Needed: 300 a year of a part that closes the underside of a robot's outer arm around its lifting shaft and takes the blow at the top of the stroke.

Datum: the shaft's axis and the arm's flat lower face.
- Shaft: 16 mm diameter; it slides and turns.
- The face is 64.6 mm across, with a 42 mm bore. Six 3.4 mm holes on a 48 mm circle, the first at 30°, are already in it.
- A turning nut, 32 mm diameter, ends 4.4 mm below the face.
- A urethane buffer, 34 mm outside, 18 mm inside and 8 mm thick, must present its striking face 16 mm below the arm's face.
- The blow pushes upward with about 4 kN, estimated.
- Indoors, painted white, visible.

Everything but the screws is round about one axis, so the cover is turned from 6061-T6 bar. A 41.9 mm spigot, 5 mm long, centres it in the arm's bore. It has 0.05 mm of room a side, which a coat of paint would fill, so the spigot is masked for painting. The rim matches the arm at 64.6 mm and tapers down to 37.6 mm.

The buffer sits 3 mm deep in a 34.1 mm recess, which places its striking face 16 mm below the arm. The recess too has only 0.05 mm a side, which the glue needs, so it is masked as well. The floor above it is 3 mm thick and ends 0.6 mm below the turning nut. At 4 kN the floor's shear is 4,000/(π·34·3) = 12 MPa. Bending governs: the buffer's push acts about 3.6 mm inside the floor's outer edge, which gives 6·4,000·3.6/(π·34·3²) = 90 MPa, against a yield of about 240 MPa. The blow presses the cover against the arm, so the screws do not carry it.

Four M3 screws on a 54 mm circle, at 45°, pass between the arm's existing holes. Their heads stand on spot faces cut into the taper. The bore is 17 mm, which leaves 0.5 mm around the shaft.

CAD program (build123d, mm):

```python
"""Nose cover."""

import math
from build123d import *

def sin(angle):
    return math.sin(math.radians(angle))


def cos(angle):
    return math.cos(math.radians(angle))


def polar(radius, angles, x=0):
    return [(x + radius * cos(a), radius * sin(a)) for a in angles]


def circle_of(diameter, count, start=0, x=0):
    return polar(diameter / 2, [start + 360 * k / count for k in range(count)], x)


LEAD_IN = 0.5
CLEARANCE = {3: 3.4, 4: 4.5, 5: 5.5, 8: 9}
GLUE_GAP = 0.1
RIM_T = 8
NOSE_END = -63
BOWL = [(44.5, -RIM_T), (42.3, -15), (41.3, -28), (38.7, -43), (35.5, -54), (32.3, NOSE_END)]
NOSE_SCREWS = circle_of(54, 4, 45)
QUILL_D = 16
NUT_D = 32
NUT_RING_D = 42
NOSE_L, NOSE_COVER_SEAT, NOSE_SPOT_D, NOSE_PILOT_L = 16, 2.5, 6.5, 5  # the nose ends in a white buffer
BUFFER_D = 34
BUFFER_T = 8
BUFFER_SINK = 3
NOSE_FLOOR_T = 3
NOSE_COVER_L = NOSE_L - BUFFER_T + BUFFER_SINK
DOWN = (Align.CENTER, Align.CENTER, Align.MAX)
FLIP = Rot(180, 0, 0)


def half_section(points):
    """A closed outline of (radius, z) points, to be revolved."""
    with BuildSketch(Plane.XZ) as section:
        Polygon(*points, align=None)
    return section.sketch


def level(z, up=True):
    """The place from which holes go down, or up, at this height."""
    return Pos(0, 0, z) if up else Pos(0, 0, z) * FLIP


def holes(points, z, diameter, depth, up=True, on=Location()):
    with Locations(*[on * Pos(x, y) * level(z, up) for x, y in points]):
        Cylinder(diameter / 2, depth, align=DOWN, mode=Mode.SUBTRACT)


def nose_cover_outline():
    """The face that seats on the bowl lies on z = 0."""
    pilot, room, rim, bore = (NUT_RING_D - 0.1) / 2, NUT_D / 2 + 1, BOWL[-1][0], QUILL_D / 2 + 0.5
    recess, seat = (BUFFER_D + GLUE_GAP) / 2, BUFFER_SINK - NOSE_COVER_L
    return [(bore, seat), (recess, seat), (recess, -NOSE_COVER_L), (18.8, -NOSE_COVER_L), (22, -5.5), (rim - 0.8, -2.5), (rim, 0), (pilot, 0),
            (pilot, NOSE_PILOT_L - LEAD_IN), (pilot - LEAD_IN, NOSE_PILOT_L), (room, NOSE_PILOT_L), (room, seat + NOSE_FLOOR_T), (bore, seat + NOSE_FLOOR_T)]


with BuildPart() as cover:
    revolve(half_section(nose_cover_outline()), Axis.Z)
    holes(NOSE_SCREWS, 0, CLEARANCE[3], NOSE_COVER_L)
    holes(NOSE_SCREWS, -NOSE_COVER_SEAT, NOSE_SPOT_D, NOSE_COVER_L)

result = cover.part
```
